An operator starts and stops a set of welding rollers with one foot, on a small pedal. The pedal's top is smooth painted steel, and a shoe slides on it. Give it grip.

Take the middle of the top's front edge as zero. The top is flat from 2.4 to 100 mm back, and for 31 mm to either side; beyond that it bends down. It tips about a pivot 86 mm back, front end down, so a foot that presses behind the pivot can't work it. Someone may also stand on it: allow 1,000 N. Shoes bring oil and grinding dust. We make 1,000 pedals a year, with one of these on each.

Grip on a smooth plate under oily shoes calls for a soft, grooved pad. I mould it in NBR, which stands oil, and glue it on, so the pedal needs no holes for it.

The pad is 61 mm square. That fits the flat, 62 mm wide, and stays off the bends, where its edges would peel. Placed 3 mm behind the front edge, it ends at 64 mm, 22 mm before the pivot, and so shows the foot where to press.

It is 2.5 mm thick. Standing on it gives 1,000 / 61² = 0.27 MPa on average, which is light for rubber. Twenty-seven grooves run front to back, 1.2 mm wide at a pitch of 2.2 mm, and give the shoe edges to hold against sliding sideways. They are only 0.5 mm deep, so 2 mm of rubber stays beneath them. Their round section has no undercut, so the pad pulls straight out of a mould that parts at the glued face.

The model, in build123d:

```python
"""Tread, from the middle of its glued face, 33.5 mm behind the top's front edge; y points to the pedal's back, z up."""

from build123d import *

TREAD = 61
TREAD_T = 2.5
TREAD_R = 1.5
TREAD_GROOVES = 27
TREAD_PITCH = 2.2
GROOVE_W = 1.2
GROOVE_DEPTH = 0.5
CUT = Mode.SUBTRACT


def at_z(z):
    """Drawn in x and y, extruded toward +z."""
    return Plane.XY.offset(z)


def oblong(plane, u0, u1, v0, v1, r=0):
    with BuildSketch(plane) as sketch:
        with Locations(((u0 + u1) / 2, (v0 + v1) / 2)):
            Rectangle(abs(u1 - u0), abs(v1 - v0))
        if r:
            fillet(sketch.vertices(), r)
    return sketch.sketch


def centred(plane, w, h, r=0, at=(0, 0)):
    return oblong(plane, at[0] - w / 2, at[0] + w / 2, at[1] - h / 2, at[1] + h / 2, r)


groove_r = GROOVE_W**2 / (8 * GROOVE_DEPTH) + GROOVE_DEPTH / 2
with BuildPart() as tread:
    extrude(centred(at_z(0), TREAD, TREAD, TREAD_R), TREAD_T)
    with BuildSketch(Plane.XZ):
        with Locations((0, TREAD_T - GROOVE_DEPTH + groove_r)), GridLocations(TREAD_PITCH, 0, TREAD_GROOVES, 1):
            Circle(groove_r)
    extrude(amount=TREAD / 2, both=True, mode=CUT)

result = tread.part
```
